This housing holds the ball joint of a lamp's shade and turns on the end of its arm. Taking z from the ball's centre toward the shade: the ball is 12.8 mm, its 8 mm stem tilts in one plane from -11 to 91.5 degrees, and an 11.3 mm flange on the stem must pass through from behind. A 4 mm pivot pin, pressed into the ball's side after that, reaches 7.9 mm from the centre. Behind lie a 12.7 mm cup, a spring, and the arm's neck: a 12.9 mm journal, a 15.3 mm flange from z = -24.2 to -25.7, a 0.5 mm friction washer behind it, then a 13 mm shank. A 2.5 mm key, 6.3 mm off the axis, runs from the flange to z = -19.7 and must limit the turn to 300 degrees. The spring thrusts 260 N both ways, for life. 5,000 a year, indoors.

All but the pin enters from behind, so the front can be a solid seat and the rear must be closed last. The rear rim is turned straight, 0.8 mm thick, and rolled in over flange and washer. That asks for ductile brass, C260. The 260 N shears the rim's root at only about 7 MPa.

The barrel is 17 mm across and 36 mm long, with a 13 mm bore. A cone of 22 degrees half angle touches the ball on a circle of 11.9 mm; the 11.5 mm mouth beyond it lets the stem's flange out but not the ball. A slot 8.4 mm wide runs from the mouth down one side to a round end behind the ball's centre, so the stem can lie square to the barrel.

A 4.4 mm cross hole admits the pivot pin and becomes its bearing. An arc track in the step behind the bore, 150 degrees either way, takes the key, and its ends stop the turn.

CAD program (OpenSCAD, mm):

```openscad
// Swivel barrel.

$fn = 96;

ARM_THREAD = [13, 1];
EDGE = 0.3;
TUBE_D = ARM_THREAD[0];
BARREL_D = 17;
BARREL_FRONT = 9;
BARREL_BACK = -27;
MOUTH_D = 11.5;
MOUTH_CHAMFER = 0.5;
SLOT_W = 8.4;
BARREL_BORE = 13;
BALL_D = 12.8;
SEAT_ANGLE = 22;
RIM_T = 0.8;
RIM_R = 1;
RIM_BORE = 15.4;
RIM_PLAY = 0.3;
FLANGE_T = 1.5;
FIBRE_T = 0.5;
KEY_D = 2.5;
KEY_L = 6;
TRACK_R = 6.4;
TWIST_SWING = 150;
PIN_HOLE = 4.4;
eps = 0.01;

// Where the barrel's cone seat, which touches the ball, is d across.
function seat_z(d) = (BALL_D / cos(SEAT_ANGLE) - d) / 2 / tan(SEAT_ANGLE);

FLANGE_Z = BARREL_BACK + RIM_T + FIBRE_T;
RIM_FLOOR = FLANGE_Z + FLANGE_T + RIM_PLAY;
TRACK_END = FLANGE_Z + KEY_L + RIM_PLAY;

function polar(r, angle) = [r * cos(angle), r * sin(angle)];

// Points of an arc, without its last one.
function arc(centre, r, from, to) =
    let (n = ceil(abs(to - from) / 360 * $fn))
    [for (i = [0 : n - 1]) centre + polar(r, from + (to - from) * i / n)];

module barrel() {
    rotate_extrude()
        polygon([
            each arc([BARREL_D / 2 - RIM_R, BARREL_BACK + RIM_R], RIM_R, 270, 360),
            [BARREL_D / 2, BARREL_BACK + RIM_R],
            [BARREL_D / 2, BARREL_FRONT - EDGE],
            [BARREL_D / 2 - EDGE, BARREL_FRONT],
            [MOUTH_D / 2 + MOUTH_CHAMFER, BARREL_FRONT],
            [MOUTH_D / 2, BARREL_FRONT - MOUTH_CHAMFER],
            [MOUTH_D / 2, seat_z(MOUTH_D)],
            [BARREL_BORE / 2, seat_z(BARREL_BORE)],
            [BARREL_BORE / 2, RIM_FLOOR],
            [RIM_BORE / 2, RIM_FLOOR],
            // rim rolled over the neck's flange
            [RIM_BORE / 2, BARREL_BACK + RIM_T],
            [(TUBE_D + RIM_PLAY) / 2, BARREL_BACK + RIM_T],
            [(TUBE_D + RIM_PLAY) / 2, BARREL_BACK],
        ]);
}

module slot() {
    hull()
        for (z = [0, 2 * BARREL_FRONT])
            translate([0, 0, z])
                rotate([0, 90, 0])
                    cylinder(h = BARREL_D, d = SLOT_W);
}

// for the pivot pin
module pin_hole() {
    rotate([-90, 0, 0])
        cylinder(h = BARREL_D, d = PIN_HOLE);
}

// the ends of this track stop the twist
module track() {
    track_in = TRACK_R - KEY_D / 2;
    track_out = TRACK_R + KEY_D / 2;
    translate([0, 0, RIM_FLOOR - eps])
        linear_extrude(TRACK_END - RIM_FLOOR + eps)
            polygon([
                each arc([0, 0], track_out, -TWIST_SWING, TWIST_SWING),
                each arc(polar(TRACK_R, TWIST_SWING), KEY_D / 2,
                         TWIST_SWING, TWIST_SWING + 180),
                each arc([0, 0], track_in, TWIST_SWING, -TWIST_SWING),
                each arc(polar(TRACK_R, -TWIST_SWING), KEY_D / 2,
                         180 - TWIST_SWING, 360 - TWIST_SWING),
            ]);
}

difference() {
    barrel();
    slot();
    pin_hole();
    track();
}
```
